A servo motor hangs on this plate at the side of a rotary table. The plate also sets the distance between the motor's pinion and the gear on the worm: 42 mm, motor above.

Datum: worm axis, on the housing's flat face. The motor has a 60 mm square flange, a 50 mm spigot 3 mm long and four 5.5 mm holes on a 70 mm circle; it weighs 1.6 kg and is 108 mm long. Its pinion, 30 mm across, goes in with it. Housing pockets for the gears are 61 and 36 mm across.

The worm can be reset by 0.2 mm up or down, and the plate must follow. A 22 mm plug gauge in the worm gear's collar shows the right place. The cover's opening is 104 mm wide, starts 36 mm below the worm, and has 27.5 mm corner radii there. Torque is 1.9 N m. 1,200 plates a year.

Gear centres depend on two holes, so I bore the 50 mm motor seat and the 22 mm gauge hole in one set-up, 42 mm apart. That leaves 42 − 25 − 11 = 6 mm between them. The seat goes right through, which lets the pinion pass.

The plate is milled from 10 mm 6061-T6, enough for M5 threads to the motor. It measures 86 × 108 mm. The lower corners have 22 mm radii, because square ones would strike the cover's rounded corners.

Four 5.8 mm holes give M5 screws 0.4 mm of play all round, twice the worm's shift. Their heads sink into 5.5 mm counterbores. The upper pair lies 36 mm either side of the motor's axis, so its counterbores clear the 60 mm flange by 1.25 mm and the screws stay in reach.

The part in OpenSCAD (millimetres):

```openscad
// Motor plate. The worm's axis meets the housing's flat face at (92, 75, 49);
// x points out towards the motor, z up.

$fn = 96;
eps = 0.01;

SOLE = 4;  // height of the housing's underside
CENTRE_HEIGHT = 105;
WORM_Y = 75;
WORM_CENTRES = 60;
GEAR_MODULE = 1;
PINION_TEETH = 28;
GEAR_TEETH = 56;
AXIS_Z = SOLE + CENTRE_HEIGHT;
WORM_Z = AXIS_Z - WORM_CENTRES;
MOTOR_Z = WORM_Z + GEAR_MODULE * (PINION_TEETH + GEAR_TEETH) / 2;
RIGHT = 92;
GAUGE_D = 22;
MOTOR_PLATE_T = 10;
MOTOR_PLATE_W = 86;
MOTOR_PLATE_Z = [15, 123];
MOTOR_PLATE_R = [22, 5];
MOTOR_SPIGOT = 50;
MOTOR_CIRCLE = 70;
MOTOR_X = RIGHT + MOTOR_PLATE_T;
MOTOR_TAP_D = 5;
MOTOR_TAPS = [for (a = [45 : 90 : 315])
    [WORM_Y + MOTOR_CIRCLE / 2 * cos(a), MOTOR_Z + MOTOR_CIRCLE / 2 * sin(a)]];
MOTOR_PLATE_HOLE_D = 5.8;  // wide: the plate follows the worm
MOTOR_PLATE_SINK = [9.5, 5.5];  // counterbore's diameter and depth
MOTOR_PLATE_HOLES = [for (p = [[29, 28], [36, MOTOR_Z]], s = [-1, 1])
    [WORM_Y + s * p[0], p[1]]];

// Places a tool at (y, z) on the motor's face, pointing into the plate.
module on_face(at) {
    translate([MOTOR_X, at[0], at[1]]) rotate([0, -90, 0]) children();
}

// A bore through the plate, from the motor's face.
module bore(d, lead_in = 0) {
    translate([0, 0, -eps]) cylinder(d = d, h = MOTOR_PLATE_T + 2 * eps);
    if (lead_in > 0)
        translate([0, 0, -eps])
            cylinder(r1 = d / 2 + lead_in + eps, r2 = d / 2, h = lead_in + eps);
}

module counterbored(d, sink) {
    bore(d);
    translate([0, 0, -eps]) cylinder(d = sink[0], h = sink[1] + eps);
}

module motor_plate_outline() {
    hull()
        for (side = [-1, 1]) {
            translate([WORM_Y + side * (MOTOR_PLATE_W / 2 - MOTOR_PLATE_R[0]),
                       MOTOR_PLATE_Z[0] + MOTOR_PLATE_R[0]])
                circle(MOTOR_PLATE_R[0]);
            translate([WORM_Y + side * (MOTOR_PLATE_W / 2 - MOTOR_PLATE_R[1]),
                       MOTOR_PLATE_Z[1] - MOTOR_PLATE_R[1]])
                circle(MOTOR_PLATE_R[1]);
        }
}

module plate() {
    difference() {
        translate([RIGHT, 0, 0]) rotate([90, 0, 90])
            linear_extrude(MOTOR_PLATE_T) motor_plate_outline();
        on_face([WORM_Y, MOTOR_Z]) bore(MOTOR_SPIGOT);
        on_face([WORM_Y, WORM_Z]) bore(GAUGE_D, 0.5);
        for (p = MOTOR_TAPS) on_face(p) bore(MOTOR_TAP_D);
        for (p = MOTOR_PLATE_HOLES)
            on_face(p) counterbored(MOTOR_PLATE_HOLE_D, MOTOR_PLATE_SINK);
    }
}

plate();
```
